Fixed to the front of a printer's sliding carriage, this part grips the drive belt, trips the home switch and backs up a sprung latch. Positions are from the carriage's pivot axis, x right and z up, with depth measured forwards from its front face: M3 clearance holes at x -6.5, z 12.5 and 23.5; a 6 mm GT2 belt at depth 5 to 11, its 0.63 back resting at z 17.1 with teeth down, and its return run's teeth reaching up to z 5.7; a fixed wall at depth 13; and a switch to be met at x -13.5, z 28.5, depth 10.1. At the right and left ends of travel the belt's wheels, with flanges of 16 mm, stand at x 9.5 and x -22.5, both at z 11. From depth 2 on, a deck lies overhead at z 33.5. The latch, at x 16.5, z 22.5, has a 9 mm collar to be stopped at depth 5.3, a 5.5 mm spring to be seated at depth 10.5 and a 4 mm tip that passes through. The belt pulls with up to 44 N, the spring with 7 N, and 300 are made a year.

Belt teeth, stepped pockets and a striking face in one small piece suit printing in nylon powder, with no mould.

The body is 12 deep, 1 clear of the wall. The belt slides into a slot from the wall side. Six tooth recesses share 44 N, about 7 N each, or 1.5 MPa on a flank of 0.8 x 6. The slot is 0.9 high over a 0.63 back; the 0.27 of play is far less than a tooth's 0.8, so no tooth can climb out.

A side arm reaches over the latch, with three steps for collar, spring and tip. Its underside is at z 19.5, above the belt and 0.5 clear of the right wheel's flanges, which reach z 19; the body stops 1 short of either wheel. The pockets are open below, because only 0.3 lies between collar and belt and no wall would fit.

The left face stands at x -13.5 for the switch. Two 4 mm holes, 6.5 deep, take heat-set M3 inserts, since screws cut straight into nylon would wear with refitting.

The part in FreeCAD (millimetres):

```python
"""X belt holder. The belt's upper run lies in a ribbed slot that is too low for a tooth to climb out. The side arm seats the spring of the latch (the fold bolt) and ends its stroke. The origin is on the pivot axis at the carriage's rear face: depth 0 is y = -8, and depth runs towards -y."""

import FreeCAD as App
import Part
from FreeCAD import Vector

FRONT = Vector(0, -1, 0)
REAR = Vector(0, 1, 0)
BELT_PITCH = 2
TOOTH_W = 1.1
TOOTH_H = 0.8
GT2_20_R = 6.1
INSERT_HOLE = 4
BASE_H = 72
X_BELT_Z = 47
CARRIAGE_T = 8
CARRIAGE_W = 46
PIVOT_Z = BASE_H / 2
HOLDER_X, HOLDER_W, HOLDER_D, HOLDER_LOW, HOLDER_HIGH, HOLDER_SCREWS = -6.5, 14, 12, 8, 31, (12.5, 23.5)
HOLDER_SLOT, HOLDER_GAP, HOLDER_TEETH, INSERT_DEPTH = 7.3, 0.9, 6, 6.5
BOLT_AT = (16.5, 22.5)
BOLT_D = 9
BOLT_STROKE = 5.3
TIP_D = 4
BOLT_SPRING_D = 5.5
BOLT_SPRING_L = 10.5
BOLT_CASE_LOW = 19.5
LEVER_PLAY = 0.3


def round_corners(shape, points, radius):
    """Fillet the edges along y that stand at the (x, z) points."""
    edges = [e for e in shape.Edges
             if any(abs(e.CenterOfMass.x - x) < 1e-4 and abs(e.CenterOfMass.z - z) < 1e-4 for x, z in points)]
    return shape.makeFillet(radius, edges)


def bolt_slot(r, depth):
    """A slot with a round top, open downwards, from the rear face to a depth."""
    x, z = BOLT_AT
    y = back - depth
    a, b = Vector(x - r, y, 0), Vector(x + r, y, 0)
    c, d = Vector(x + r, y, z), Vector(x - r, y, z)
    wire = Part.Wire([
        Part.LineSegment(a, b).toShape(),
        Part.LineSegment(b, c).toShape(),
        Part.Arc(c, Vector(x, y, z + r), d).toShape(),
        Part.LineSegment(d, a).toShape(),
    ])
    return Part.Face(wire).extrude(REAR * depth)


back, belt, left, right = -CARRIAGE_T, X_BELT_Z - PIVOT_Z + GT2_20_R, HOLDER_X - HOLDER_W / 2, HOLDER_X + HOLDER_W / 2
front = back - HOLDER_D

points = [(left, HOLDER_LOW), (right, HOLDER_LOW), (right, BOLT_CASE_LOW), (CARRIAGE_W / 2, BOLT_CASE_LOW), (CARRIAGE_W / 2, HOLDER_HIGH), (left, HOLDER_HIGH)]
profile = Part.makePolygon([Vector(x, front, z) for x, z in points + points[:1]])
holder = Part.Face(profile).extrude(REAR * HOLDER_D)
holder = round_corners(holder, [points[0], points[1], points[3], points[5]], 1)
holder = round_corners(holder, [points[4]], 3)

for d, depth in ((BOLT_D, BOLT_STROKE), (BOLT_SPRING_D, BOLT_SPRING_L), (TIP_D, HOLDER_D)):
    holder = holder.cut(bolt_slot(d / 2 + LEVER_PLAY, depth))

holder = holder.cut(Part.makeBox(HOLDER_W, HOLDER_SLOT, HOLDER_GAP, Vector(left, front, belt)))
for i in range(HOLDER_TEETH):
    x = HOLDER_X + (i - (HOLDER_TEETH - 1) / 2) * BELT_PITCH
    holder = holder.cut(Part.makeBox(TOOTH_W, HOLDER_SLOT, 2 * TOOTH_H, Vector(x - TOOTH_W / 2, front, belt - TOOTH_H)))

# inserts
for z in HOLDER_SCREWS:
    holder = holder.cut(Part.makeCylinder(INSERT_HOLE / 2, INSERT_DEPTH, Vector(HOLDER_X, back, z), FRONT))

result = holder.removeSplitter()
Part.show(result)
```
